- Bearing housing halfway down the upper arm of a worn lifting aid. The lower arm hangs on it and turns 35° each way.
- A 16 mm steel pin runs through it, with 92.2 mm of journal between its head and a shim.
- Plastic bushes go in at both ends: 18 mm outside, 11 mm in the seat, with a flange 24 across and 1 thick.
- An 8 mm flat link carries the lower arm. Its face lies 12 mm from the pin's axis, and it is 44 mm wide there.
- The link has six 4.5 mm holes, in two columns 33 apart and three rows 36 apart, centred on the housing. It also has two oiling points on the centre line, 18 mm above and below the middle.
- Bending load 45 N m, in the plane of the link.
- Twenty a year, as light as the load allows.

I mill this from 6061: a bored barrel with a flange on the link's side.

The journal, less 1 mm of flange and 0.1 mm of float at each end, leaves 90 mm of length. The bushes' middles are then 79 mm apart, so 45 N m puts 570 N on each, or about 3 MPa on 16 × 11 mm. Plastic bushes carry that.

The barrel is 24 mm across, which leaves 3 mm of wall round the 18 mm bore. Its two far corners are cut off. The flange is 44 mm wide and 6 mm thick, with six M4 threads. In the plane of the joint the outer screws see only about 260 N each, so I notch the flange between them to save mass. Two 3 mm holes lead oil from the link's face to the bore.

The model, in CadQuery:

```python
"""Twist housing."""

import cadquery as cq

LEFT, RIGHT = 1, -1
SIDES = {LEFT: "left", RIGHT: "right"}
LEAD_IN = 0.5
BUSH_D = 18
HOUSING_W, HOUSING_R, HOUSING_L, HOUSING_FLANGE, HOUSING_GRID, HOUSING_NOTCH = 44, 12, 90, 6, (33, 36), (24, 6.5)  # the flange is notched between its screws
OIL_HOLE = (18, 3)


def grid(across, along, columns=2, rows=2, at=(0, 0)):
    return [(at[0] + across * (i - (columns - 1) / 2), at[1] + along * (j - (rows - 1) / 2)) for j in range(rows) for i in range(columns)]


def bored(d, length, place):
    """A through seat about the place, with a lead-in at both ends."""
    seat = (
        cq.Workplane("XZ")
        .polyline([(0, -length / 2), (d / 2 + LEAD_IN, -length / 2), (d / 2, LEAD_IN - length / 2), (d / 2, length / 2 - LEAD_IN), (d / 2 + LEAD_IN, length / 2), (0, length / 2)])
        .close()
        .revolve(360, (0, 0), (0, 1))
    )
    return cq.Workplane(obj=seat.val().moved(place))


ALONG_Y = cq.Location((0, 0, 0), (1, 0, 0), -90)
HOUSING_SCREWS, OIL_HOLES = grid(*HOUSING_GRID, rows=3), [(0, s * OIL_HOLE[0]) for s in SIDES]


def make_twist_housing():
    """Its bore runs along y, and the elbow link lies on +z."""
    notch_length, notch_radius = HOUSING_NOTCH
    notches = (
        cq.Workplane("XY")
        .pushPoints(grid(2 * HOUSING_R + HOUSING_W, HOUSING_GRID[1]))
        .rect(HOUSING_W, notch_length)
        .extrude(HOUSING_R)
        .edges("|Z")
        .fillet(notch_radius)
    )
    under_flange = (
        cq.Workplane("XY")
        .pushPoints([(s * HOUSING_W / 2, 0) for s in SIDES])
        .box(HOUSING_W - 2 * HOUSING_R, HOUSING_L, 2 * (HOUSING_R - HOUSING_FLANGE))
    )
    belly = (
        cq.Workplane("XZ")
        .polyline([(-HOUSING_R, 0), (-HOUSING_R, -HOUSING_R / 2), (-HOUSING_R / 2, -HOUSING_R), (HOUSING_R / 2, -HOUSING_R), (HOUSING_R, -HOUSING_R / 2), (HOUSING_R, 0)])
        .close()
        .extrude(HOUSING_L / 2, both=True)
    )
    screws = cq.Workplane("XY").pushPoints(HOUSING_SCREWS).circle(4 / 2).extrude(HOUSING_R)  # M4
    oil_holes = cq.Workplane("XY").pushPoints(OIL_HOLES).circle(OIL_HOLE[1] / 2).extrude(HOUSING_R)
    return (
        cq.Workplane("XY")
        .rect(HOUSING_W, HOUSING_L)
        .extrude(HOUSING_R)
        .edges("|Z")
        .fillet(4)
        .cut(notches)
        .cut(under_flange)
        .union(belly)
        .cut(bored(BUSH_D, HOUSING_L, ALONG_Y))
        .cut(screws)
        .cut(oil_holes)
    )


result = make_twist_housing()
```
